This part hangs eight fin drives under a float. Datum: the keel's flat lower face, z = 0, at mid-length.

- Keel: M4 threads on the centre line at x = ±27, ±137 and ±222.
- Drive brackets: eight, at x = -200 and every 55 mm on. From each station, M3 screws come up at 5.5 mm, y = ±15.5, and a 3 mm dowel sits at 17 mm, y = 10. The brackets' flat feet cover four of the keel's screws.
- The feet also reach out under the float, whose lips at y = ±26 come down to z = -4.5.
- A trim plate goes at either end, with M4 screws at x = ±245, y = ±12.

The float's channel is 516 x 52 mm, and cables need 5 mm along one side. A caught fin can twist each drive's seat on this part with 1.1 N m. Always under water; five a year.

Eight drives must stay in line and be unscrewed often, so the threads belong in metal. The rail is 6061 flat bar, 512 x 40 mm, sawn to length. All holes and windows are milled in one set-up, and it is anodised black against the water. At 40 mm wide it leaves 6 mm on each side of the channel.

The float's lips set the thickness: 5 mm brings the brackets' feet 0.5 mm clear of them. It also gives the M3 screws a full thread.

The six keel screws are countersunk from below, because feet lie flat over four of them. Dowel holes are 2.98 mm, so a 3 mm dowel presses in and stays when a bracket comes off. Both ends carry the trim plate's threads. Seven windows of 26 x 26 mm between the brackets' screws take out 61 g.

CAD program (CadQuery, mm):

```python
"""Servo rail. Its upper face, which lies on the keel, is z = 0."""

import cadquery as cq

M3 = 3
M4, M4_CLEAR, M4_SINK = 4, 4.5, 9.2  # countersink for ISO 10642
RAYS, PITCH, FIRST_RAY_X = 8, 55, -200
RAY_X = [FIRST_RAY_X + k * PITCH for k in range(RAYS)]
RAIL_L, RAIL_W, RAIL_T = 512, 40, 5
RAIL_SCREWS = [(x, 0) for x in (-222, -137, -27, 27, 137, 222)]
WINDOW_X, WINDOW_L, WINDOW_W, WINDOW_R = 38, 26, 26, 5.5  # one over each servo but the last
WEIGHT_HOLES = 24
WEIGHT_X = -245  # one plate levels the craft; the rail's other end has the same holes, to trim a payload
WEIGHT_SCREWS = [(x, s * WEIGHT_HOLES / 2) for x in (WEIGHT_X, -WEIGHT_X) for s in (-1, 1)]
FOOT_SCREWS = [(5.5, -15.5), (5.5, 15.5)]
DOWEL_AT = (17, 10)
DOWEL_TIGHT = 2.98


def at_rays(points):
    return [(ray + x, y) for ray in RAY_X for x, y in points]


def rail_windows():
    return [(x + WINDOW_X, 0) for x in RAY_X[:-1]]


windows = (
    cq.Workplane("XY")
    .pushPoints(rail_windows())
    .rect(WINDOW_L, WINDOW_W)
    .extrude(-RAIL_T)
    .edges("|Z")
    .fillet(WINDOW_R)
)

rail = (
    cq.Workplane("XY")
    .rect(RAIL_L, RAIL_W)
    .extrude(-RAIL_T)
    .cut(windows)
    .pushPoints(at_rays(FOOT_SCREWS))
    .hole(M3)
    .pushPoints(at_rays([DOWEL_AT]))  # reamed for dowels ISO 2338
    .hole(DOWEL_TIGHT)
    .pushPoints(WEIGHT_SCREWS)
    .hole(M4)
    .faces("<Z")
    .workplane(origin=(0, 0, -RAIL_T))
    .pushPoints(RAIL_SCREWS)
    .cskHole(M4_CLEAR, M4_SINK, 90)
)

result = rail
```
